- The front of a spraying drone holds sealed electronics. This cover keeps spray and sun off them and lets water out; it needn't be watertight.
- Datum: on the rear plane of the tray that carries them, midway across and 31 mm above its lower edge; x across, y forward, z up.
- Tray: 3 mm thick, 339 mm wide over the bends of its tabs at z +32, 315 mm wide at z +70, from z -31 to +102.
- Its two side tabs have flat outer faces with M3 threads at (±155.9, 20, -10) and (±163.6, 22, +21), square to the faces. These look outward, 10 degrees forward and 14 degrees down.
- Electronics and plugs reach y 65 within x ±70; cables bend beside them and leave downward at x ±77 to ±95, y 40 to 55.
- Behind: the tank's front wall at y -6, above z +50; the arm roots' faces at y 0, x ±126 to ±221, z -34 to +34. On these stand M6 screw heads, 10 mm wide and 6 mm high, at x ±176, z ±21.
- Below: a tilting radar, up to z -60.
- Rinsed daily, always in the sun. 1,000 a year.

Sun and pesticide decide the material: ASA keeps its colour and toughness outdoors. I mould it with an even wall of 2.5 mm.

The shape is a faceted shell, open at the back, that widens toward the tray. The sides slope 10 degrees and the floor 1.5 degrees to the mould's draw, so it comes off one core. The roof falls forward and sheds water. The nose reaches about y 120, which leaves the cables room to bend.

Two slots in the floor, 30 mm wide, let the cables out and the water with them. They run forward from the open rim, so they need no slide in the mould, and the hood can be pushed on over cables already in place.

The rim stops 6.5 mm short of the tank, so the two don't rub. With a plain rim, the sides would pass the upper screw heads on the arm roots with only 0.4 mm to spare, and a moulding this wide can't be relied on to keep that. So the rim has a notch on each side, 12 mm wide and 7 mm deep, centred at z +21, which leaves over 2 mm round the head; it opens to the rim and needs no slide either. The bend of the tray's tab covers it from inside. The four screw holes stand square to the sloping sides and across the draw. They are drilled afterwards in a jig. A shallow recess marks the roof.

The model, in CadQuery:

```python
"""Hood, in the whole drone's coordinates: forward is -y, and the brief's datum lies at (0, -251, 570)."""

import math
import cadquery as cq

ARM_Z = 570
CLEAR = {2: 2.4, 3: 3.4, 4: 4.5, 5: 5.5, 6: 6.6, 8: 9}
BOLT_Z = 21
HOOD_RIM_Y, HOOD_WALL, HOOD_ROUND, HOOD_NOSE_R = -251.5, 2.5, 5, 22
HOOD_TOP, HOOD_NOSE, HOOD_CHIN = (111, HOOD_RIM_Y, 691), (116, -378, 625), (104, -331, 533)
HOOD_TEMPLE, HOOD_CHEEK, HOOD_JAW = (184, HOOD_RIM_Y, 643), (163, -316, 609), (149, -293, 539)
HOOD_PANEL, HOOD_SLOT = (68, 46, 38), (72, 102, -312)  # the recess on top; the slots below, for cables and to drain
HOOD_NOTCH = (12, 7)  # width and depth; they clear the heads of the arm roots' upper screws
TRAY_Y, TRAY_T, TAB_Z, TAB_SCREWS = -251, 3, (549, 603), ((13, 12), (15, 44))


def tan(degrees):
    return math.tan(math.radians(degrees))


def facet(a, b, c):
    """The facet through three corners, which run anticlockwise as seen from outside."""
    a, b, c = cq.Vector(*a), cq.Vector(*b), cq.Vector(*c)
    return a, (b - a).cross(c - a).normalized()


HOOD_SIDE = facet(HOOD_JAW, HOOD_TEMPLE, HOOD_CHEEK)
HOOD_CROWN = cq.Plane((0, *HOOD_TOP[1:]), (1, 0, 0), (0, HOOD_NOSE[2] - HOOD_TOP[2], HOOD_TOP[1] - HOOD_NOSE[1]))


def hood_core():
    """The hood without its rounding: every face lies HOOD_ROUND further in."""
    back = HOOD_RIM_Y + 12
    rise = (HOOD_TOP[2] - HOOD_NOSE[2]) / (HOOD_TOP[1] - HOOD_NOSE[1])
    profile = [
        (back, HOOD_TOP[2] + 12 * rise),
        HOOD_NOSE[1:],
        HOOD_CHIN[1:],
        (back, HOOD_CHIN[2] - (back - HOOD_CHIN[1]) * tan(1.5)),
    ]
    core = (
        cq.Workplane("YZ", origin=(-200, 0, 0))
        .polyline(profile).close()
        .offset2D(-HOOD_ROUND)
        .extrude(400)
        .edges("<Y").fillet(HOOD_NOSE_R - HOOD_ROUND)
    )
    sides = [
        facet(HOOD_NOSE, HOOD_TEMPLE, HOOD_TOP),
        facet(HOOD_CHIN, HOOD_CHEEK, HOOD_NOSE),
        HOOD_SIDE,
        (cq.Vector(*HOOD_CHIN), cq.Vector(1, -0.3, -7).normalized()),
    ]
    for point, way in sides:
        waste = cq.Workplane(cq.Plane(point - way * HOOD_ROUND, normal=way)).rect(1600, 1600).extrude(800)
        core = core.cut(waste).cut(waste.mirror("YZ"))
    return core.solids()


def hood_body(core, inset=0):
    """The hood as a solid, or with an inset the room in it; both run on past the rim."""
    shells = core.shell(HOOD_ROUND - inset).shells().vals()
    outside = max(shells, key=lambda s: s.Area())
    return cq.Workplane(obj=cq.Solid.makeSolid(outside))


core = hood_core()
hood = hood_body(core).cut(hood_body(core, HOOD_WALL))
hood = hood.cut(cq.Workplane("XZ", origin=(0, HOOD_RIM_Y, 600)).rect(800, 800).extrude(-50))

# the recess on top
wide, narrow, length = HOOD_PANEL
panel = cq.Workplane(HOOD_CROWN)
for g, step in ((3, -0.8), (-1, 1.05)):
    panel = (
        panel.workplane(offset=step)
        .polyline([(g - wide, 8), (g - narrow, g - length), (narrow - g, g - length), (wide - g, 8)])
        .close()
    )
hood = hood.cut(panel.loft(ruled=True, combine=False))

# the slots below
x0, x1, y = HOOD_SLOT
slot = (
    cq.Workplane("XY", origin=(0, 0, 525))
    .polyline([(x0 - 1, HOOD_RIM_Y + 1), (x0, y), (x1, y), (x1 + 1, HOOD_RIM_Y + 1)])
    .close()
    .extrude(15)
    .edges("|Z and <Y").fillet(8)
)
hood = hood.cut(slot).cut(slot.mirror("YZ"))

# One bar across the hood cuts the notch in each side of the rim; it widens toward the rim for draft.
half, z, y = HOOD_NOTCH[0] / 2, ARM_Z + BOLT_Z, HOOD_RIM_Y - HOOD_NOTCH[1]
notches = (
    cq.Workplane("YZ", origin=(-200, 0, 0))
    .polyline([(HOOD_RIM_Y + 1, z - half - 0.2), (HOOD_RIM_Y + 1, z + half + 0.2), (y, z + half), (y, z - half)])
    .close()
    .extrude(400)
    .edges("|X and <Y").fillet(2)
)
hood = hood.cut(notches)


def hood_screws():
    """The seat on the hood's right side, over the tray's folded tab; x runs up along the fold, z points out."""
    point, way = HOOD_SIDE
    axis_y = TRAY_Y - 2 * TRAY_T
    depth = HOOD_WALL + 2 * TRAY_T
    low, high = (
        cq.Vector((point.dot(way) - depth - way.y * axis_y - way.z * z) / way.x, axis_y, z) for z in TAB_Z
    )
    return cq.Plane(low + way * depth, high - low, way)


screws = (
    cq.Workplane(hood_screws())
    .pushPoints([(v, u) for u, v in TAB_SCREWS])
    .circle(CLEAR[3] / 2)
    .extrude(2 * HOOD_WALL, both=True)
)
hood = hood.cut(screws).cut(screws.mirror("YZ"))

result = hood
```
